Design the body that holds a servo motor's stator and carries its heat, about 90 W, to the air. Measured from its front end, the stator ring (80.10 mm across, steel) lies at 27.1 to 78.1 and must enter from the rear; resin is then poured round the winding at both ends and should help to hold it up to 100 °C and beyond. The front flange, 89.4 mm square, brings a spigot of 78.46 × 7 mm, and the rear casting, at 104.1, one of 80.46 × 7 mm, both with O-rings. Seen from the rear, x right and y up, M3 screws arrive at (−40, 23.5), (23.5, 40), (40, −23.5), (−23.5, −40) in front and at (±23.5, 39), (±39, −23.5) behind. An M3 dog-point screw at 74.1, 10.3 mm to the right on the underside, clocks the stator. Machine screws with 10 mm heads sit against the flange at (±35.4, ±35.4). The stator passes on 7.91 N m; 10,000 a year.

One outline serves the whole length, so I extrude it in 6063-T6, saw it to 104.1 mm and bore it. That gives a straight, dense wall with no draft to cut away.

An 88 mm square round an 80 mm bore leaves 4 mm at the middle of each side. The corners are cut back with a 7 mm radius about the machine's screws, which gives their heads 2 mm of clearance and still leaves about 2.7 mm of wall at the thinnest, round the rear bore. The ribs that remain hold the M3 threads. The side grooves lie where the square has metal to spare, so the wall there stays at 4 mm.

The bore steps from 80.5 at the rear through 80 at the stator to 78.5 in front, so the ring stops on a 0.75 mm shoulder. The seat is 0.10 mm tight. At 200 °C it grows by 80 × 23 × 10⁻⁶ × 180 = 0.33 mm and the ring drops in. A 3 mm wide groove ahead of the stator fills with resin and locks it lengthwise.

The housing alone doesn't carry 90 W to the air. Its outside is about 0.036 m²; at 100 °C in a 40 °C room, with some 15 W/m²K by still air and radiation together, it sheds 0.036 × 15 × 60 = 32 W. The other 58 W leave through the flange, so I ask the writer of the motor's data sheet to give the rating on a metal mounting plate: painted aluminium, 300 × 300 × 10 mm, with both faces open. It sheds about 0.18 × 11 × 40 = 79 W at 80 °C and is enough: 58 W take it only to 40 + 58 / (0.18 × 11) = 69 °C, which leaves 31 K for the way through housing and flange. The faces where housing, flange and plate meet stay free of paint.

The part in CadQuery (millimetres):

```python
"""Housing."""

from math import radians, tan

import cadquery as cq

FLANGE_T = 9.9
M3_TAP = 2.5
LEAD_IN = 0.5
EDGE_BREAK = 0.3  # chamfer on the cut edges that a hand meets
HOUSING, HOUSING_END = 88, 114
HOUSING_L = HOUSING_END - FLANGE_T
RIB_EDGE, RELIEF_R = 28.3, 7
GROOVE = (9.5, 15, 16.5, 19)  # edge, floor, floor, edge
GROOVE_DEPTH = 2.5
PORT = (40, 23.5)  # screw holes in the ribs: across the side, along the side
FRONT_PORTS = [(-PORT[0], PORT[1]), (PORT[1], PORT[0]), (PORT[0], -PORT[1]), (-PORT[1], -PORT[0])]
REAR_PORT = 39  # leaves a wall round the long screws in the rear casting
REAR_PORTS = [(PORT[1], REAR_PORT), (-PORT[1], REAR_PORT), (-REAR_PORT, -PORT[1]), (REAR_PORT, -PORT[1])]
PORT_THREAD, PORT_DRILL = 10, 12
FRONT_REGISTER, STATOR_SEAT, REAR_REGISTER = 78.5, 80, 80.5
ANCHOR_AT, ANCHOR_W, ANCHOR_D = 30, 3, 80  # groove in the bore that the resin fills
LOCATOR_AT = 84
LOCATOR_ASIDE = 10.3
LOCATOR_L = 6
SHEET, SHEETS, STACK_AT = 0.5, 102, 37
STACK = SHEET * SHEETS
STACK_END = STACK_AT + STACK


def lean(height, angle):
    """How far a face with that draft moves over that height."""
    return height * tan(radians(angle))


def revolved(*points):
    """A half section with corners (r, z), revolved about Z."""
    return cq.Workplane("XZ").polyline(points).close().revolve(360, (0, 0, 0), (0, 1, 0))


def blind_hole(d, drill, thread, depth):
    """A tapped hole from Z = 0 downward, with the drill's point."""
    return revolved((0, 0), (d / 2, 0), (d / 2, -thread), (drill / 2, -thread), (drill / 2, -depth), (0, -depth - lean(drill / 2, 20)))


def housing_blank():
    """The outside of the housing, over its full length."""
    half = HOUSING / 2
    pitch = 2 * RIB_EDGE + half
    reliefs = cq.Workplane("XY").rarray(pitch, pitch, 2, 2).rect(half, half).extrude(HOUSING_L)
    blank = cq.Workplane("XY").rect(HOUSING, HOUSING).extrude(HOUSING_L).cut(reliefs)
    blank = blank.edges("|Z").filter(lambda e: max(abs(e.Center().x), abs(e.Center().y)) < half - 0.1).fillet(RELIEF_R)
    blank = blank.edges("|Z").filter(lambda e: max(abs(e.Center().x), abs(e.Center().y)) > half - 0.1).fillet(1)
    grooves = (
        cq.Workplane("XY")
        .polyline([(half, GROOVE[0]), (half, GROOVE[3]), (half - GROOVE_DEPTH, GROOVE[2]), (half - GROOVE_DEPTH, GROOVE[1])])
        .close()
        .extrude(HOUSING_L)
        .mirror("XZ", union=True)
        .mirror("YZ", union=True)
    )
    blank = blank.cut(grooves)
    return blank.edges("|Z").filter(lambda e: abs(e.Center().y) < GROOVE[3] + 0.1).fillet(0.6)


front, seat, rear = FRONT_REGISTER / 2, STATOR_SEAT / 2, REAR_REGISTER / 2
shoulder, seat_end = STACK_AT - FLANGE_T, STACK_END - FLANGE_T + 1

bore = revolved((0, 0), (front + LEAD_IN, 0), (front, 2 * LEAD_IN), (front, shoulder), (seat, shoulder), (seat, seat_end), (rear, seat_end + 1),
                (rear, HOUSING_L - 2 * LEAD_IN), (rear + LEAD_IN, HOUSING_L), (0, HOUSING_L))
anchor = cq.Workplane("XY", origin=(0, 0, ANCHOR_AT - FLANGE_T)).circle(ANCHOR_D / 2).extrude(ANCHOR_W)
housing = housing_blank().cut(bore).cut(anchor)

port = blind_hole(3, M3_TAP, PORT_THREAD, PORT_DRILL)
front_port = port.rotate((0, 0, 0), (1, 0, 0), 180)
for x, y in FRONT_PORTS:
    housing = housing.cut(front_port.translate((x, y, 0)))
for x, y in REAR_PORTS:
    housing = housing.cut(port.translate((x, y, HOUSING_L)))

locator = cq.Workplane("ZX", origin=(LOCATOR_ASIDE, -HOUSING / 2, LOCATOR_AT - FLANGE_T)).circle(1.5).extrude(LOCATOR_L + 1)
housing = housing.cut(locator)

# the rear rim stands clear of the casting, where a hand meets it; the flange shields the front one
rim = housing.faces(">Z").val().outerWire().Edges()
housing = housing.newObject(rim).chamfer(EDGE_BREAK)

result = housing
```
